This small hub carries the glass code disc of a motor's encoder on its spindle. Heights are from the upper face of the spindle's top bearing.

- Spindle: 7.97 mm across, ending at 8.5 mm. The hub is bonded to it.
- Bearing: the inner ring is 10.5 mm across. The fixed outer ring and casing lie level with it.
- Glass disc: 44 mm outside, 14 mm bore, 1 mm thick, bonded on. Its pattern must be centred before the glue sets.
- Read head: its face is at 6.0 mm and needs a 1.6 mm gap to the glass.
- A ring magnet, 12 x 8 x 3 mm, sits on the hub and ends level with the spindle. Its field is sensed from above.
- 4,000 rpm, 20 bits a turn, up to 100 °C.
- 20,000 a year.

Everything hangs on the disc running flat and true, so the bore, the disc's seat and the face that stands on the bearing are turned in one chucking, and the hub is parted off at the magnet's end. That face sets the disc square: the bore alone, with 0.03 mm of play over 5.5 mm, would let the rim rise or dip by 0.12 mm. Stainless 303 cuts cleanly, doesn't rust beside the glass, and is hardly magnetic, so it leaves the magnet's field alone.

The heights follow from the neighbours. The seat is at 3.4 mm, which puts the top of the glass at 4.4 and leaves the head its 1.6 mm. The hub ends at 5.5 mm, under the magnet.

It stands on the bearing's inner ring with a nose 10 mm across and 1 mm high, so the wide part clears the fixed ring and casing. The seat is 24 mm across, a 5 mm wide band of support and glue. The spigot through the glass is 13.8 mm, 0.1 mm clear all round, enough to shift the disc until its pattern is centred.

CAD program (build123d, mm):

```python
"""Encoder hub."""

from build123d import *

SMALL_BEARING = (8, 16, 5)
SPINDLE_NECK_D = 10
GLASS_BORE = 14
GLASS_SEAT_D = 24
GLASS_SEAT_Z = 3.4
GLASS_HUB_L = 5.5


def profile(points, radii=None):
    """A half section (r, z) to revolve about z; radii maps a point's place in the list to its fillet."""
    with BuildSketch(Plane.XZ) as half:
        with BuildLine():
            Polyline(points, close=True)
        make_face()
        for k, radius in (radii or {}).items():
            fillet(half.vertices().sort_by_distance((*points[k], 0))[0], radius)
    return half.sketch


GLASS_HUB_OUTLINE = [(SPINDLE_NECK_D / 2, 0), (SPINDLE_NECK_D / 2, 1), (GLASS_SEAT_D / 2, 1), (GLASS_SEAT_D / 2, GLASS_SEAT_Z), (GLASS_BORE / 2 - 0.1, GLASS_SEAT_Z),
                     (GLASS_BORE / 2 - 0.1, GLASS_HUB_L - 0.3), (GLASS_BORE / 2 - 0.4, GLASS_HUB_L)]

with BuildPart() as hub:
    revolve(profile([(SMALL_BEARING[0] / 2, 0), *GLASS_HUB_OUTLINE, (SMALL_BEARING[0] / 2, GLASS_HUB_L)]), Axis.Z)

result = hub.part
```
